Carrying 630 A from one cable lug to another 92 mm behind it, this rod also holds the rear connector against 1,000 N of cable pull across its far end. From its front face at z = 0 it bears on a 35 mm wide lug palm with a 13 mm hole and an M12 class 70 stud standing 27 mm out, and must be tightened to 60 N·m from the rear; afterwards a second stud enters there, with an M16 foot reaching 28.5 mm below the rear face and an 18.5 × 3 mm collar that must lie 0.5 mm below it. A conductive rubber liner of 29.5 mm bore slides over the rod from the rear and must touch it, and 20,000 a year are wanted.

Prying decides the front face: 1,000 N × 92 mm = 92 N·m. At a friction of 0.15 in thread and face, the 60 N·m torque gives 21 kN on a plain face, and that joint lifts at 93 N·m. Recessed to 21 mm it bears on an outer ring, where the longer friction arm leaves 19 kN, yet it lifts only at 107 N·m. That margin lasts up to a friction of 0.17, so the stud's thread and the ring, which takes two thirds of the friction, are both greased first. The recess is 7 mm deep and leaves 18 mm of thread engaged.

The 30 mm diameter is 0.5 mm over the liner. A taper to 27.5 mm at the rear leads the liner on and leaves 310 mm² of contact round the collar's 19 mm seat, or 2.0 A/mm².

A 12 mm hexagon lies beyond the M16 thread. Its corners measure 13.97 mm and pass the 14 mm tapping drill, so the key goes in before the stud.

Hard-drawn copper bar is turned, tapped from both ends, broached and tinned. The 12.3 mm pilot bore runs on past the hexagon and gives the broach's chips room.

The part in CadQuery (millimetres):

```python
"""Connecting rod. It replaces the front connector's nut: M12 at z = 0, where the face is recessed to a wide ring against prying.

The key reaches its socket through the M16 before the stud goes in; the taper at that end leads it into the rubber liner."""

from math import cos, radians, tan
import cadquery as cq

SPACING = 100
PALM_T = 8
M12 = 12
M16 = 16
M16_DRILL = 14
KEY_PLAY = 0.1  # of each socket over its ISO 2936 hexagon key
ROD_D, ROD_L, ROD_CHAMFER, ROD_LEAD_D, ROD_LEAD_L = 30, SPACING - PALM_T, 0.5, 27.5, 4
ROD_KEY, ROD_KEY_DEPTH, ROD_PILOT = 12 + KEY_PLAY, 18, 12.3
ROD_RECESS_D, ROD_RECESS_DEPTH = 21, 7
ROD_SEAT_D, ROD_SEAT_DEPTH, ROD_RELIEF_D, ROD_RELIEF_DEPTH = 19, 3.5, 16.4, 9
ROD_M16_DEPTH, ROD_M12_DEPTH, TAP_ROOM = 32, 30, 4
ROD_KEY_Z = ROD_L - ROD_M16_DEPTH - TAP_ROOM
DRILL_ANGLE = 140


def drill_point(d):
    return d / 2 / tan(radians(DRILL_ANGLE / 2))


outer, seat, relief = ROD_D / 2, ROD_L - ROD_SEAT_DEPTH, ROD_L - ROD_RELIEF_DEPTH
outside = [(outer - ROD_CHAMFER, 0), (outer, ROD_CHAMFER), (outer, ROD_L - ROD_LEAD_L), (ROD_LEAD_D / 2, ROD_L)]
rear = [(ROD_SEAT_D / 2, ROD_L), (ROD_SEAT_D / 2, seat), (ROD_RELIEF_D / 2, seat), (ROD_RELIEF_D / 2, relief), (M16 / 2, relief),
        (M16 / 2, ROD_L - ROD_M16_DEPTH), (M16_DRILL / 2, ROD_L - ROD_M16_DEPTH), (M16_DRILL / 2, ROD_KEY_Z)]
front = [(ROD_PILOT / 2, ROD_KEY_Z - drill_point(M16_DRILL - ROD_PILOT)), (ROD_PILOT / 2, ROD_M12_DEPTH), (M12 / 2, ROD_M12_DEPTH),
         (M12 / 2, ROD_RECESS_DEPTH + ROD_CHAMFER), (M12 / 2 + ROD_CHAMFER, ROD_RECESS_DEPTH),
         (ROD_RECESS_D / 2, ROD_RECESS_DEPTH), (ROD_RECESS_D / 2, 0)]
rod = cq.Workplane("XZ").polyline(outside + rear + front).close().revolve(360, (0, 0), (0, 1))
key = (
    cq.Workplane("XY")
    .workplane(offset=ROD_KEY_Z)
    .polygon(6, ROD_KEY / cos(radians(30)))
    .extrude(-ROD_KEY_DEPTH)
)

result = rod.cut(key)
```
